One shaft turns a left and a right flipper of a tracked robot together, passing through both hollow wheel axles. Positions in mm from the robot's middle.

- A clutch hub, bore 20, drives it by a 6 mm key, 3.5 deep, from 8.5 to 64.5.
- Ball bearing, bore 20, from −43 to −36; an encoder's ring, bore 20, is glued on from −35 to −26.
- PTFE-lined bushes, bore 20, from ±170.5 to ±187. An O-ring just inboard of each is pushed over the shaft's end at assembly and must not be cut.
- Hub caps with hexagon sockets, 17 across flats, from ±187.4 to ±203. An M6 screw and washer hold each; the washer must seat on the cap.
- Torque 145 Nm, at worst all at one end.
- Water and sand reach the ends.
- Yearly need: 60.

Every bore on this shaft is 20 mm, so I start from ground 42CrMo4 bar and machine only the ends and the keyseat. The journals are hard-chromed against grit in the bushes and rust.

If one flipper takes everything, the hexagon is the weak section. Counting only the 16.9 mm round inside it, 16 × 145,000 / (π × 16.9³) = 153 MPa, well within this steel. The long side, about 220 mm of it, then twists some 1.5°.

The hexagon's corners are turned down to 19 mm, so an O-ring passes them loose. A 15° cone then opens it to 20 mm. With full corners and a square step the ring would be cut on the way.

The flats are 16.92 mm across, for 0.08 mm of play in the cap. Each end stops at 202.7, which is 0.3 mm short of the washer, so the screw clamps the cap.

The model, in FreeCAD:

```python
"""Flipper shaft. Its hexagons pass the O-rings untouched, and a cone with polished edges then opens them."""

import FreeCAD as App
import Part
from FreeCAD import Vector
from math import ceil, cos, radians, sin, sqrt, tan

LARGE_WASHER = (6.4, 22, 1.5)
SHAFT_BUSH = (20, 23, 29.8, 15, 1.5)  # bore, outside, flange, length under it, its thickness
HEX_PLAY = 0.08
RELIEF = 0.3
GEAR_KEY = (6, 6, 3.5)
PITCH = {2: 0.4, 2.5: 0.45, 3: 0.5, 4: 0.7, 5: 0.8, 6: 1, 8: 1.25}
CLUTCH_IN = 8
CLUTCH_OUT = 65
FLIPPER_HEX = 17
LEAD_IN_D, LEAD_IN_ANGLE = 19, 15  # ISO 3601-2, on the flipper shaft's ends
FLIPPER_SHAFT_D = SHAFT_BUSH[0]
CAP_IN = 187.4
CAP_RECESS = 203

X = Vector(1, 0, 0)
Z = Vector(0, 0, 1)
HERE = Vector(0, 0, 0)

# The seat is under the head; the thread begins grip below it.
CENTRE_SCREW = (6, 16, 1.8, CAP_RECESS + LARGE_WASHER[2])  # d, length, grip, seat


def over(shape):
    return shape.rotated(HERE, X, 180)


def hexagon(across_flats, z):
    radius = across_flats / sqrt(3)
    points = [Vector(radius * cos(radians(60 * k)), radius * sin(radians(60 * k)), z) for k in range(6)]
    return Part.Face(Part.makePolygon(points + points[:1]))


def bore(diameter, z0, z1):
    return Part.makeCylinder(diameter / 2, z1 - z0, Vector(0, 0, z0))


def turned(profile):
    """Revolves a closed profile of (diameter, z)."""
    points = [Vector(0, d / 2, z) for d, z in profile]
    return Part.Face(Part.makePolygon(points + points[:1])).revolve(HERE, Z, 360)


def thread_end(length, d):
    return length + ceil(3 * PITCH[d] + 0.1) / 2


def tap(screw):
    """A blind tapped hole, with the tap drill running on."""
    d, length, grip, seat = screw
    end = seat - thread_end(length, d)
    return [bore(d, end, seat - grip), bore(d - PITCH[d], end - 2 * PITCH[d], end)]


def flats(across, z0, z1):
    """Mills a hexagon on a round."""
    waste = Part.makeCylinder(across, z1 - z0, Vector(0, 0, z0))
    return waste.cut(hexagon(across, z0).extrude(Vector(0, 0, z1 - z0)))


def keyseat(shaft, key, z0, z1):
    x, r = shaft / 2 - key[2], key[0] / 2
    low, high = z0 + r, z1 - r
    slot = Part.Wire([
        Part.LineSegment(Vector(x, r, low), Vector(x, r, high)).toShape(),
        Part.Arc(Vector(x, r, high), Vector(x, 0, z1), Vector(x, -r, high)).toShape(),
        Part.LineSegment(Vector(x, -r, high), Vector(x, -r, low)).toShape(),
        Part.Arc(Vector(x, -r, low), Vector(x, 0, z0), Vector(x, r, low)).toShape(),
    ])
    return Part.Face(slot).extrude(Vector(shaft - x, 0, 0))


GEAR_KEY_SPAN = (CLUTCH_IN + 0.5, CLUTCH_OUT - 0.5)

cone = CAP_IN - (FLIPPER_SHAFT_D - LEAD_IN_D) / 2 / tan(radians(LEAD_IN_ANGLE))
end = CAP_RECESS - RELIEF
chamfer = (LEAD_IN_D - FLIPPER_HEX - 1) / 2

# A shaft with a hexagon on each end.
part = turned([
    (0, -end),
    (FLIPPER_HEX + 1, -end),
    (LEAD_IN_D, -end + chamfer),
    (LEAD_IN_D, -CAP_IN),
    (FLIPPER_SHAFT_D, -cone),
    (FLIPPER_SHAFT_D, cone),
    (LEAD_IN_D, CAP_IN),
    (LEAD_IN_D, end - chamfer),
    (FLIPPER_HEX + 1, end),
    (0, end),
])
waste = flats(FLIPPER_HEX - HEX_PLAY, CAP_IN, end)
part = part.cut(waste).cut(over(waste))
part = part.cut(keyseat(FLIPPER_SHAFT_D, GEAR_KEY, *GEAR_KEY_SPAN))
for hole in tap(CENTRE_SCREW):
    part = part.cut(hole).cut(over(hole))

result = part
Part.show(result)
```
